Please design the floor plate of a small indoor robot car, 10,000 a year. Datum: plate centre, on its underside; x left, y rearward, mm; all mirrored about x = 0.

- M3 screws: pillars (32.5, -54), (32.5, 52); caster (11.5, -54.5), (11.5, -25.5); tail skids (11.5, 60).
- Tyres: inner faces at x = 46.5, from y = -28 to 33.
- Each gearbox presses up from below. Behind it, centred on x = 32.1, its neck runs to y = 40 and the motor to y = 54, 0.05 and 1.2 below the datum. Two hangers, 8 x 2, pass through the plate at y = 23, from x = 20.7 and 41.5 outward. Their 13 wide heads rest on top, 1.4 to 2.6 above the datum. M3 bolts cross them 2.5 below the datum, nuts inboard; a spanner must reach.
- A 25 mm encoder disc turns at x = 18.5 to 21.5, axis y = 2.5, 11.25 below. A reader may follow.
- Modules' leads pass near the tail.

Worst load: 6.2 N upward on the skids. The drive should stay visible.

The hangers accept 1.4 to 2.6 mm, so 2 mm clear extruded acrylic sits in the middle. The plate is flat with many openings, which suits a laser and needs no tool.

It is a 136 mm circle cut back to 89 mm wide over 76 mm. That leaves 2 mm to the tyres' faces and 5 mm behind them. The inner corners have a 1 mm radius against cracks.

Hanger slots have 0.3 mm of play. The outer ones open to the edge, which also clears the bolt heads. Beside each inner slot a 12 x 10 window admits the nut and spanner. The encoder disc rises 1.25 mm into the plate, so it gets an 8 x 19 window, with a smaller one joined to it inboard.

The windows at y = 23 leave 55 mm of width: 6.2 × 37 / (55 × 2² / 6) = 6 MPa, low for acrylic. A 16 mm hole passes leads, and spare 3.4 mm holes take modules. The pair at (32, 39) can't: the gearboxes' necks, 0.05 mm below, leave no room for a nut or a screw's head, so these two should go. The rear pillars' screws have the motors 1.2 mm below the plate, so they need thin heads, 0.8 mm high.

The model, in CadQuery:

```python
"""Lower deck."""

import cadquery as cq

SIDES = (1, -1)  # left, right
M3_CUT = 3.4
AXLE_Y = 2.5
BOX_HALF = 9.4
BOX_X = 32.1
BOLT_X = -20.5
SHEET, DECK_R, WAIST, WHEEL_BAY, HORN_R = 2, 68, 44.5, 38, 2.5
PILLARS = [(s * 32.5, y) for y in (-54, 52) for s in SIDES]
TAB_W = 8
TAB_PLAY = 0.3
TAB_Y = AXLE_Y - BOLT_X
TAB_XS = (BOX_X - BOX_HALF - SHEET, BOX_X + BOX_HALF)
SKIDS = [(s * 11.5, 60) for s in SIDES]
SWIVEL_Y = -40
PLATE_HOLES = (23, 29)
CASTER_HOLES = [(i * PLATE_HOLES[0] / 2, SWIVEL_Y + j * PLATE_HOLES[1] / 2) for j in (-1, 1) for i in SIDES]


def window(x, y, width, height):
    return cq.Workplane("XY").center(x, y).rect(width, height).extrude(SHEET)


def rounded_window(x, y, width, height):
    return window(x, y, width, height).edges("|Z").fillet(0.5)


def lower_deck():
    deck = cq.Workplane("XY").circle(DECK_R).extrude(SHEET)
    for s in SIDES:
        deck = deck.cut(window(s * (WAIST + 20), 0, 40, 2 * WHEEL_BAY))
    deck = deck.edges("|Z").filter(lambda e: abs(e.Center().x) > WAIST + 1).fillet(HORN_R)
    deck = deck.edges("|Z").filter(lambda e: abs(abs(e.Center().x) - WAIST) < 0.01).fillet(1)

    spare = [(s * x, t * y) for x, y in ((21, 58.5), (32, 39), (39.5, 48.5)) for s in SIDES for t in SIDES]
    holes = [*PILLARS, *CASTER_HOLES, *SKIDS, *spare, (0, 62), (0, 52)]
    deck = deck.cut(cq.Workplane("XY").pushPoints(holes).circle(M3_CUT / 2).extrude(SHEET))
    deck = deck.cut(cq.Workplane("XY").center(0, 38).circle(8).extrude(SHEET))  # for modules' leads

    for s in SIDES:
        deck = (
            deck.cut(rounded_window(s * 19.5, AXLE_Y, 8, 19))  # the encoder disc and its reader
            .cut(rounded_window(s * 14, AXLE_Y, 6, 7))
            .cut(window(s * (TAB_XS[0] + SHEET / 2), TAB_Y, SHEET + TAB_PLAY, TAB_W + TAB_PLAY))
            .cut(rounded_window(s * (TAB_XS[0] - 5.5), TAB_Y, 12, 10))  # the upper nut and its spanner
            .cut(window(s * (TAB_XS[1] + 3), TAB_Y, 6 + TAB_PLAY, TAB_W + TAB_PLAY))
        )
    return deck


result = lower_deck()
```
